- Take warm air from a fan to the rear panel of a counter-top machine, without letting it leak back to the cooler's intake.
- Datum: the fan's outlet face and its axis.
- Fan: 60 mm square with a 57 mm bore. Four screw heads, 7 mm across, stand on this face in a 50 mm square.
- Panel: its inner face lies 196 mm behind the datum. A foam collar on it, 15 mm thick, has a 62 mm bore.
- Support: a sheet saddle of 31.8 mm radius, about 21 mm behind the fan.
- Air: warm. A thermostat cuts the cooler off when its heat sink reaches 70 °C.
- Load: its own weight.
- Number: 300 a year.

A straight run between two flat faces needs nothing more than a piece of pipe. It is sawn from PP pipe, which bears the warm air and needs no tool.

The outside is 63 mm. The screw heads leave a circle of 2 x (35.4 - 3.5) = 63.7 mm, so the pipe passes between them and butts against the fan. In the foam collar the same diameter squeezes the bore by 0.5 mm all round, which seals the rear end and holds it without a fastener.

The 1.8 mm wall leaves a bore of 59.4 mm, wider than the fan's 57 mm, so no edge stands in the air stream. At 195.5 mm the pipe is 0.5 mm shorter than the gap, so the panel does not press on the fan when it is screwed on.

The part in FreeCAD (millimetres):

```python
"""Air duct. It leads the fan's warm air out through the rear panel."""

import FreeCAD as App
import Part
from FreeCAD import Vector

REAR_Y = 230
SHEET = 1.5
PANEL_Y = REAR_Y - SHEET
STROKE = 160
CAP_Y = -148
PLATE_Y = -138
PLATE_T = 10
PLATE_REAR = PLATE_Y + PLATE_T
END_GAP = 1
PISTON_T = 12
PUSHER_T = 12
WASHER_T = 3
PISTON_Y = CAP_Y + END_GAP + STROKE
PUSHER_Y = PISTON_Y + PISTON_T
SCREW_Y = PUSHER_Y + PUSHER_T
ROD_Y = SCREW_Y + WASHER_T
BULKHEAD_Y = ROD_Y + 1
REST_T = 18
FOAM_L = BULKHEAD_Y - REST_T - PLATE_REAR
MODULE_Y = PLATE_REAR + FOAM_L / 2
SINK_L = 120
FAN_T = 25
FAN_Y = MODULE_Y + SINK_L / 2 + FAN_T
DUCT_D = 63
DUCT_WALL = 1.8
DUCT_L = PANEL_Y - FAN_Y - 0.5

duct = Part.makeCylinder(DUCT_D / 2, DUCT_L)
duct = duct.cut(Part.makeCylinder(DUCT_D / 2 - DUCT_WALL, DUCT_L + 2, Vector(0, 0, -1)))

result = duct
Part.show(result)
```
